In a hollow robot link, vacuum and four wires arrive through the joint's axis and must be led over a belt that passes 0.8 mm below this part. From that axis, x along the link and z = 0 at the part's underside: a sprung 4.9 mm plastic plunger with a 1.5 mm bore presses up at the origin with 4 N and turns against the part; a brush block, 8 x 5.3 x 2 with corners of radius 1.4, must sit at (0, 5.85), within 0.2 mm of its tracks and insulated. The link offers a pad, x = 50.5 to 85.5 and y from 20.2, with M2.5 threads at (61, 23.5) and (75, 23.5) and 2 mm dowels at (54, 23.5) and (82, 23.5). A 2 mm tube, on a glued 1.5 mm nipple, and a 0.7 mm lead leave near (97, 8); the lead's 12 x 3.4 x 1.6 plug stays on the part. The lid is at z = 3.2, the wall at y = 27.5, a lid boss of radius 4 at (22, 24), and a belt tensioner at (60, -4.6), radius 11, is adjusted from above. Two per robot, 600 a year.

There is 3.2 mm of height for a seal, brushes, tube and plug, so everything goes into one 3 mm plate of 6061. I mill seal face, brush pocket and dowel holes in one holding. One dowel sits in a hole and the other in a slot, which places the brushes without binding. The brush block's own plastic body insulates it.

A 1.2 mm port at the axis meets a cross passage, which ends in a trough 2.3 mm deep. The trough opens into the brush pocket, so the lead passes inside the plate, and it holds tube and plug below the lid. Its floor is 0.7 mm. At the nipple that is too high: the 1.8 mm barb stretches the tube, which has a 1.2 mm bore, to 2.4 mm outside, and the floor lies only 1 mm below its axis. From x = 9 to 15 the trough must be 2.6 mm deep, which leaves a floor of 0.4 mm.

The outline bends round the tensioner, which can be set with the bridge in place, and stays clear of the lid's boss. Where it leaves the pad, nearly 9 mm of full-thickness metal runs beside the trough. Over the 50 mm overhang the plunger's 4 N lifts the end by about 0.1 mm, and its spring follows.

The part in build123d (millimetres):

```python
"""Union bridge."""

import math
from dataclasses import dataclass
from build123d import *

BRIDGE_T = 3
UNION_PORT = 1.2
BRIDGE_PLAN = [(-6, -5), (22, -5), (52, 10), (68, 10), (90, 4.5), (92.5, 15), (86, 27.2), (42, 27.2), (10, 12), (-6, 12)]  # it passes the belt tensioner
TROUGH = [(3, 4), (9, 4), (9, -2), (21, -2), (51, 12.5), (69, 12.5), (97, 5.5), (98.5, 11.3), (69.7, 18.5), (49.5, 18.5), (25.5, 7.2), (3, 7.2)]
TROUGH_DEPTH = 2.3
SMALL_CORNER = 1.4
BRIDGE_AT = (68, 23.5)
BRIDGE_BOLT_X = 7
BRIDGE_DOWEL_X = 14
BRUSH_R = 3.2
BRUSH_BLOCK = (8, 5.3, 2)
NIPPLE_D = 1.5
NIPPLE_Z = 1.7
SLIP = 0.03
BOND = 0.05
SLOT_PLAY = 0.02
SLOT_TRAVEL = 0.6
CLEARANCE = {2: 2.4, 2.5: 2.9, 3: 3.4, 4: 4.5, 5: 5.5, 6: 6.6, 8: 9}
FLAT_HEAD, DRILL_POINT = 2.24, 140


def on_top(z, points):
    return [Pos(x, y, z) for x, y in points]


def on_underside(z, points):
    return [Pos(x, y, z) * Rot(180, 0, 0) for x, y in points]


def on_side(facing, points):
    return [Pos(*p) * Rot(0, 0, facing) * Rot(0, 90, 0) for p in points]


def spun(points):
    """The solid that an outline of (radius, z) sweeps about Z."""
    return Solid.revolve(Face(Wire.make_polygon([(r, 0, z) for r, z in points])), 360, Axis.Z)


@dataclass
class Holes:
    """A row of a hole table. Each place lies in the mouth, with its z out of the metal."""

    name: str
    places: list
    d: float
    depth: float
    through: bool = False
    thread: float = 0
    thread_depth: float = 0
    reamed: bool = False
    counterbore: tuple = ()
    countersink: float = 0
    seat: float = 0

    def cutter(self):
        r, steps = self.d / 2, []
        if self.counterbore:
            wide, deep = self.counterbore
            steps = [(wide / 2, 0), (wide / 2, -deep), (r, -deep)]
        elif self.countersink:
            steps = [(self.countersink / 2, 0), (r, r - self.countersink / 2)]
        elif self.thread and self.through:
            r = self.thread / 2
        elif self.thread:
            steps = [(self.thread / 2, 0), (self.thread / 2, -self.thread_depth), (r, -self.thread_depth)]
        point = 0 if self.through else r / math.tan(math.radians(DRILL_POINT / 2))
        mouth, *steps = steps or [(r, 0)]
        return spun([(0, 0.2), (mouth[0], 0.2), mouth, *steps, (r, -self.depth), (0, -self.depth - point)])

    def seats(self, at=Location()):
        """Where the screws' heads bear, with the piece standing at that place."""
        return [at * p * Pos(0, 0, -self.seat) for p in self.places]


def countersunk(name, places, m, depth, sunk=0.05):
    return Holes(name, places, CLEARANCE[m], depth, True, countersink=round(FLAT_HEAD * m + 2 * sunk, 2), seat=sunk)


def reamed(name, places, d, depth, through=False):
    return Holes(name, places, d, depth, through, reamed=True)


def table(*rows):
    return {row.name: row for row in rows}


def drill(holes):
    """Cuts a hole table into the piece that is being built."""
    for row in holes.values():
        with Locations(row.places):
            add(row.cutter(), mode=Mode.SUBTRACT)


def dowel_slot(d, at, angle=0):
    """The plan of a slot for a dowel that clocks a piece. It points to the hole or pilot that centres the piece."""
    with BuildSketch() as plan:
        with Locations(at):
            SlotCenterToCenter(SLOT_TRAVEL, d + SLOT_PLAY, rotation=angle)
    return plan.sketch


BRIDGE_BOLTS, BRIDGE_DOWELS = ([(BRIDGE_AT[0] + s * x, BRIDGE_AT[1]) for s in (-1, 1)] for x in (BRIDGE_BOLT_X, BRIDGE_DOWEL_X))
BRIDGE_NOSE, TROUGH_START, BRUSH_Y = BRIDGE_PLAN[0][0], TROUGH[1][0], BRUSH_R + BRUSH_BLOCK[1] / 2
BRIDGE_SLOT = dowel_slot(2, BRIDGE_DOWELS[1])
BRIDGE_HOLES = table(
    countersunk("Screws", on_top(BRIDGE_T, BRIDGE_BOLTS), 2.5, BRIDGE_T),
    reamed("Dowel", on_underside(0, BRIDGE_DOWELS[:1]), 2, BRIDGE_T, True),
    Holes("Port", on_underside(0, [(0, 0)]), UNION_PORT, NIPPLE_Z),
    Holes("Passage", on_side(180, [(BRIDGE_NOSE, 0, NIPPLE_Z)]), NIPPLE_D + BOND, TROUGH_START - BRIDGE_NOSE + 0.2, True),  # a pin stops its outer end
)


def brush_plan(play):
    with BuildSketch() as plan:
        with Locations((0, BRUSH_Y)):
            RectangleRounded(BRUSH_BLOCK[0] + 2 * play, BRUSH_BLOCK[1] + 2 * play, SMALL_CORNER + play)
    return plan.sketch


def trough_plan():
    with BuildSketch() as plan:
        Polygon(*TROUGH, align=None)
        fillet(plan.vertices(), SMALL_CORNER)
    return plan.sketch


with BuildPart() as bridge:
    with BuildSketch() as plan:
        Polygon(*BRIDGE_PLAN, align=None)
        fillet(plan.vertices(), 2)
    extrude(amount=BRIDGE_T)
    extrude(Pos(0, 0, BRIDGE_T) * trough_plan(), amount=-TROUGH_DEPTH, mode=Mode.SUBTRACT)
    extrude(brush_plan(SLIP), amount=BRUSH_BLOCK[2], mode=Mode.SUBTRACT)
    extrude(BRIDGE_SLOT, amount=BRIDGE_T, mode=Mode.SUBTRACT)
    drill(BRIDGE_HOLES)

result = bridge.part
```
